To hold a rubber cable in a plug, this clamp is drawn back inside the hood by a nut. The datum is the front face of a 3 mm thick seat in the hood; "ahead" means toward the contacts.

- Cable: 18 to 34 mm, pulled back with 275 N.
- Seat bore 48.6 mm; hood bore ahead of it 52.5 mm.
- Four ramps at 90°, 3.6 mm wide, slope from radius 27 mm, 16.6 mm ahead, to 20 mm, 1.2 mm behind.
- Midway between them, four ribs 2.4 mm wide reach inward to radius 24.35 mm, up to 21 mm ahead.
- Nut: internal thread 48 x 3 mm, from 8.4 to 39.4 mm behind. It stays in place while the clamp travels 15 mm.
- The clamp must not turn, and must stay in the hood if no cable is fitted. It is inserted from the front.
- It opens again when the nut is slackened.
- 40,000 a year, outdoors.

The clamp must flex, slide and carry a thread, so I mould it in acetal, as one piece.

A 10 mm shank carries the external thread. Four fingers, 50 mm long, reach forward from it. A rounded cam on each rides up a ramp and moves inward 5.9 mm in 15 mm of travel. The tip, twice as far from the hinge, moves about 12 mm, so the teeth close from 34.8 to 11 mm. A pull on the cable tightens them.

Each hinge is 18 mm wide and tapers from 2.1 mm at the root to about 1.4 mm, to spread the strain, with a 2 mm fillet at the root. Beyond it, a channel section stiffens the finger and guides it on the ramp.

Between the fingers, four prongs end in forked hooks. The forks run on the hood's ribs and stop rotation. The hooks meet the seat after 15 mm, over about 39 mm²: 275 N gives 7 MPa.

The fingers' hold under full pull needs testing on real cable.

CAD program (CadQuery, mm):

```python
"""Collet: the clamp, with z toward the contacts from the root of its fingers.

That root lies 11 mm behind the front face of the hood's seat when the clamp is open, and 26 mm behind it after full travel.
FLANGE_Z, HOOD_Z and COLLET_Z count from the plug's front rim; SEAT_Z and the heights in RAMP count from the hood's mouth, at HOOD_Z.
"""

import cadquery as cq
from math import atan2, radians, tan

DRAFT = 0.6
FLANGE_Z = -74.5
FLANGE_T = 3.5
HOOD_Z = FLANGE_Z - FLANGE_T
SEAT_R = 24.3
SEAT_Z = -121
TAIL_R = 29.4
RAMP = [(27, -104.4), (20, -122.2)]
RAMP_W = 3.6
GUIDE_RIB_W = 2.4
DRAW_R = 24
COLLET_Z, CLAMP_TRAVEL, SHANK_L, SHANK_BORE_R, CABLE_R = HOOD_Z - 132, 15, 10, 20, 18.2
FINGERS, FINGER_L, FINGER_W, CHANNEL_R, CHANNEL_W = 4, 50, 10, RAMP[1][0] - 0.2, RAMP_W + 0.6
HINGE_L, HINGE_W, HINGE_T, HINGE_FILLET = 9, 18, (2.1, 1.3), 2  # thickest at its root, for an even strain
FINGER_BACK = [(CABLE_R + HINGE_T[0], 0), (CABLE_R + HINGE_T[1], HINGE_L - 2), (CABLE_R + HINGE_T[1], HINGE_L), (22.5, HINGE_L + 3),
               (25.7, 23), (25.7, 32), (21.5, FINGER_L)]
CAM_R, CAM_AT, CAM_L = 5, (21.3, 27), 4
TEETH, TOOTH_R, TOOTH_PITCH = 3, 17.4, 3
PRONG_R, PRONG_FLAT, PRONG_W, HOOK_R, HOOK_L = 22, 18.5, 9, 26, 3.5
HOOK_Z = HOOD_Z + SEAT_Z + CLAMP_TRAVEL - COLLET_Z


def turned(*section):
    """A solid of revolution about z."""
    return cq.Workplane("XZ").polyline(section).close().revolve(360, (0, 0, 0), (0, 1, 0))


def tube(r0, r1, z0, z1):
    return turned((r0, z0), (r1, z0), (r1, z1), (r0, z1))


def ribs(count, r0, r1, width, z, height, start=0):
    """Drafted radial ribs that stand on the level z."""
    body = (
        cq.Workplane("XY")
        .polarArray((r0 + r1) / 2, 0, 360, count)
        .rect(r1 - r0, width)
        .extrude(abs(height), taper=DRAFT)
    )
    if height < 0:
        body = body.rotate((0, 0, 0), (1, 0, 0), 180)
    return body.rotate((0, 0, 0), (0, 0, 1), start).translate((0, 0, z))


def cable_way():
    """The collet's bore, from its back to the teeth: round, with a flat under each finger and each prong"""
    section = (
        cq.Sketch()
        .circle(SHANK_BORE_R + 0.1)
        .rect(2 * CABLE_R + 0.2, 2 * CABLE_R + 0.2, mode="i")
        .parray((PRONG_FLAT + PRONG_R) / 2, 180 / FINGERS, 360, FINGERS)
        .rect(PRONG_R - PRONG_FLAT, PRONG_W, mode="s")
        .reset()
    )
    return (
        cq.Workplane("XY", origin=(0, 0, -SHANK_L))
        .placeSketch(section)
        .extrude(SHANK_L + FINGER_L - TEETH * TOOTH_PITCH, taper=DRAFT)
    )


def finger_front(inset):
    """The finger's outline seen along its radius, with its sides drawn in by inset"""
    lean = inset * tan(atan2((HINGE_W - FINGER_W) / 2, 20 - (HINGE_L + 1)) / 2)
    half = [(HINGE_W / 2 - inset, -1), (HINGE_W / 2 - inset, HINGE_L + 1 - lean),
            (FINGER_W / 2 - inset, 20 - lean), (FINGER_W / 2 - inset, FINGER_L + 1)]
    return half + [(-y, z) for y, z in half[::-1]]


def finger():
    """A stiff channel on a short hinge. The cam between its flanges rides on the hood's ramp"""
    first = FINGER_L - TEETH * TOOTH_PITCH
    teeth = [point for k in range(TEETH, 0, -1) for point in ((CABLE_R, first + k * TOOTH_PITCH), (TOOTH_R, first + k * TOOTH_PITCH - 0.2))]
    face = [(CABLE_R + 0.1 - (SHANK_L + first) * tan(radians(DRAFT)), first), (TOOTH_R, first - 1), (TOOTH_R, -1)]
    body = (
        cq.Workplane("XZ", origin=(0, HINGE_W, 0))
        .polyline([*FINGER_BACK, *teeth, *face, (DRAW_R, -1), (DRAW_R, 0)])
        .close()
        .extrude(2 * HINGE_W)
        .edges(cq.selectors.NearestToPointSelector((FINGER_BACK[0][0], 0, FINGER_BACK[0][1])))
        .fillet(HINGE_FILLET)
    )
    # the root's fillet stays inside the crests of the nut's thread
    body = body.cut(tube(PRONG_R, 2 * DRAW_R, -1, HINGE_L / 2))
    front = (
        cq.Workplane("YZ", origin=(TOOTH_R - 1, 0, 0))
        .polyline(finger_front(0))
        .close()
        .workplane(offset=10)
        .polyline(finger_front(10 * tan(radians(DRAFT))))
        .close()
        .loft()
    )
    body = body.intersect(front)
    pitch = (FINGER_W + CHANNEL_W) / 2 - 0.1
    widening = 2 * 8 * tan(radians(DRAFT))
    for y in (-pitch, 0, pitch):
        channel = (
            cq.Workplane("YZ", origin=(CHANNEL_R, y, HINGE_L + FINGER_L / 2))
            .rect(CHANNEL_W, FINGER_L)
            .workplane(offset=8)
            .rect(CHANNEL_W + widening, FINGER_L + widening)
            .loft()
        )
        body = body.cut(channel)
    cam_w = CHANNEL_W + 0.4
    cam = (
        cq.Workplane("XZ", origin=(0, cam_w / 2, 0))
        .moveTo(*CAM_AT)
        .circle(CAM_R)
        .extrude(cam_w)
        .intersect(
            cq.Workplane("XY")
            .box(2 * CAM_R, 2 * cam_w, CAM_L, centered=(False, True, False))
            .translate((CABLE_R + 1, 0, CAM_AT[1] + 0.8 - CAM_L))
        )
    )
    return body.union(cam)


def hook_forks():
    return ribs(FINGERS, SEAT_R - 0.25, TAIL_R, GUIDE_RIB_W + 0.4, HOOK_Z + HOOK_L, -HOOK_L, 180 / FINGERS)


top, bore = HOOK_Z + HOOK_L, PRONG_FLAT - 1
prongs = turned((bore, 0), (PRONG_R, 0), (PRONG_R, HOOK_Z), (HOOK_R, HOOK_Z), (HOOK_R, top), (bore, top))

collet = turned((0, 0), (DRAW_R, 0), (DRAW_R, 1.8 - SHANK_L), (DRAW_R - 1.8, -SHANK_L), (0, -SHANK_L))
one_finger = finger()
for k in range(FINGERS):
    collet = collet.union(one_finger.rotate((0, 0, 0), (0, 0, 1), k * 360 / FINGERS))
# grooves that pass the ramps
grooves = (
    cq.Workplane("XY", origin=(0, 0, -SHANK_L))
    .polarArray(CHANNEL_R + 5, 0, 360, FINGERS)
    .rect(10, CHANNEL_W)
    .extrude(2 * SHANK_L)
)
collet = collet.cut(grooves)
# prongs whose forked hooks run on the hood's ribs and stop on its seat
collet = collet.union(prongs.intersect(ribs(FINGERS, TOOTH_R, TAIL_R, PRONG_W, 0, top + 1, 180 / FINGERS)))
collet = collet.cut(hook_forks())
collet = collet.cut(cable_way())

result = collet
```
